In a servo motor's holding brake, a disc is clamped between two steel plates when the power goes off. Your part is the core that carries the linings.

It slides on a hub with 30 involute teeth, module 2, 20°, 64 over the tips and 55 at the roots, each tooth 0.15 thinner than nominal. In service the disc comes off over a 52 mm bearing behind the hub. The linings are rings, 94 inside, 123 outside and 2 thick, bonded to both faces. Three spacers round the disc leave a circle of 124.2.

It must hold up to 59 N m. Released, it has only 0.1 mm of air on each side, and it then turns at up to 1,200 r/min. The spacers' length follows your thickness, up to 3.5 mm. Play at the shaft should stay small. Quantity: 4,000 a year.

With 0.1 mm of air on each side, flatness matters most. The disc is laser-cut from 3 mm S355, its spline is broached, and both faces are then ground parallel to 2.8.

The spline's inner circle is 57. It passes the 52 mm bearing with 2.5 to spare all round, and overlaps the hub's teeth by 3.5. At 59 N m the pitch circle carries 59 / 0.030 = 1,970 N. Over 30 teeth, 2.8 thick, that is about 7 MPa. Even if only a quarter of the teeth bear, it stays below 30, which S355 takes easily.

The tooth spaces are cut to nominal width, so the only play is the hub's own 0.15, or 0.3 degrees. The space behind the hub's tips is 64.6 across, so the teeth centre on their flanks.

Outside, the disc ends with the linings at 123, inside the spacers.

The part in CadQuery (millimetres):

```python
"""Brake disc."""

import math
import cadquery as cq


def polar(r, degrees):
    return r * math.cos(math.radians(degrees)), r * math.sin(math.radians(degrees))


DISC_T = 2.8
DISC_D = 123
SPLINE_MODULE = 2
SPLINE_TEETH = 30
PRESSURE_ANGLE = 20

SPLINE_D = SPLINE_MODULE * SPLINE_TEETH
HUB_D = SPLINE_D + 2 * SPLINE_MODULE
DISC_MINOR_D, DISC_MAJOR_D = SPLINE_D - 1.5 * SPLINE_MODULE, HUB_D + 0.6


def spline_outline(root_d, tip_d, thicker):
    """Involute teeth, the first on +x; thicker is added to a tooth on the pitch circle."""
    base = SPLINE_D / 2 * math.cos(math.radians(PRESSURE_ANGLE))
    involute = lambda r: math.tan(a := math.acos(base / r)) - a
    half = lambda r: math.degrees((math.pi * SPLINE_MODULE / 2 + thicker) / SPLINE_D + involute(SPLINE_D / 2) - involute(r))
    root, tip, step = root_d / 2, tip_d / 2, 360 / SPLINE_TEETH
    mid = (root + tip) / 2
    outline = cq.Workplane("XY").moveTo(*polar(root, -half(root)))
    for a in (k * step for k in range(SPLINE_TEETH)):
        outline = (
            outline
            .threePointArc(polar(mid, a - half(mid)), polar(tip, a - half(tip)))
            .threePointArc(polar(tip, a), polar(tip, a + half(tip)))
            .threePointArc(polar(mid, a + half(mid)), polar(root, a + half(root)))
            .threePointArc(polar(root, a + step / 2), polar(root, a + step - half(root)))
        )
    return outline.close()


result = (
    cq.Workplane("XY")
    .circle(DISC_D / 2)
    .extrude(DISC_T)
    .cut(spline_outline(DISC_MINOR_D, DISC_MAJOR_D, 0).extrude(DISC_T))
)
```
